On each end of a toy's crankshaft a crank moves a leg 1.1 mm up and down from the middle, and the two cranks must sit exactly half a turn apart. The shaft's end is 1.4 mm thick and projects 1.8 mm past the crank's inner face, knurled for the first 0.7 mm and then flatted 0.4 mm from its axis; the leg's wall lies from 2.6 to 3.1 mm out, has a 2.1 mm hole, and forms a round hollow about that hole, 5.4 mm across at its floor. The pin sees up to 4 N if the leg is blocked, and 100,000 are needed a year.

Web, pin and a shaped blind bore come out of one zinc die casting without machining.

The web is 5 mm across and centred on the pin, not on the shaft. It therefore turns inside the leg's hollow with 0.2 mm to spare all round, and the leg can sit close to the motor. It is 2.4 mm thick and ends 0.2 mm short of the leg. The 2 mm pin goes on through the hole and 1 mm beyond, with a chamfered tip.

The bore is 1.38 mm, tight on the knurl, with 0.7 mm of wall at its thinnest. Its deeper part has a flat on the pin's side that fits the shaft's and so sets the angle. A 0.6 mm floor stops the press at the right depth.

The part in FreeCAD (millimetres):

```python
"""Crank. A web with a blind bore on the axis, flatted beyond the knurl, and the pin for the leg at +x; z = 0 is its inner face."""

import FreeCAD as App
import Part
from FreeCAD import Vector

PLAY = 0.1
CAST_BITE = 0.02
LEG_T = 0.5
LEG_X = 6.5
BOSS_H = 1.5
SIDE_PLAY = 0.2
THROW = 1.1
PIN_D = 2
CRANK_WEB, CRANK_FLOOR, CRANK_FLAT = 5, 0.6, 1.1  # a crank is clocked by a flatted tip, and pressed to its floor on a knurl behind that
CRANK_SEAT_D, CRANK_KNURL = 1.4, 0.7  # the crankshaft's ends are thinner than its 1.5 mm wire, so that their knurls pass through the shaft's own pinion and bearings
FRAME_W = 10.6
CRANK_X, WEB_END = FRAME_W / 2 + PLAY, LEG_X + BOSS_H - SIDE_PLAY  # faces of a crank's web
CRANK_END = WEB_END - CRANK_FLOOR

web, bore = WEB_END - CRANK_X, (CRANK_SEAT_D - CAST_BITE) / 2
pin_h = web + SIDE_PLAY + LEG_T + 1
depth = CRANK_END - CRANK_X

crank = Part.makeCone(CRANK_WEB / 2, CRANK_WEB / 2 - 0.05, web, Vector(THROW, 0, 0))
pin = Part.makeCylinder(PIN_D / 2, pin_h, Vector(THROW, 0, 0))
pin = pin.makeChamfer(0.3, [e for e in pin.Edges if abs(e.CenterOfMass.z - pin_h) < 1e-4])
crank = crank.fuse(pin).removeSplitter()

# round bore for the knurl, then the flatted tip down to the floor
knurl = Part.makeCylinder(bore, CRANK_KNURL + PLAY)
tip = Part.makeCylinder(bore, depth).common(
    Part.makeBox(CRANK_FLAT, CRANK_SEAT_D, depth, Vector(-CRANK_SEAT_D / 2, -CRANK_SEAT_D / 2, 0))
)
crank = crank.cut(knurl).cut(tip).removeSplitter()

result = crank
Part.show(result)
```
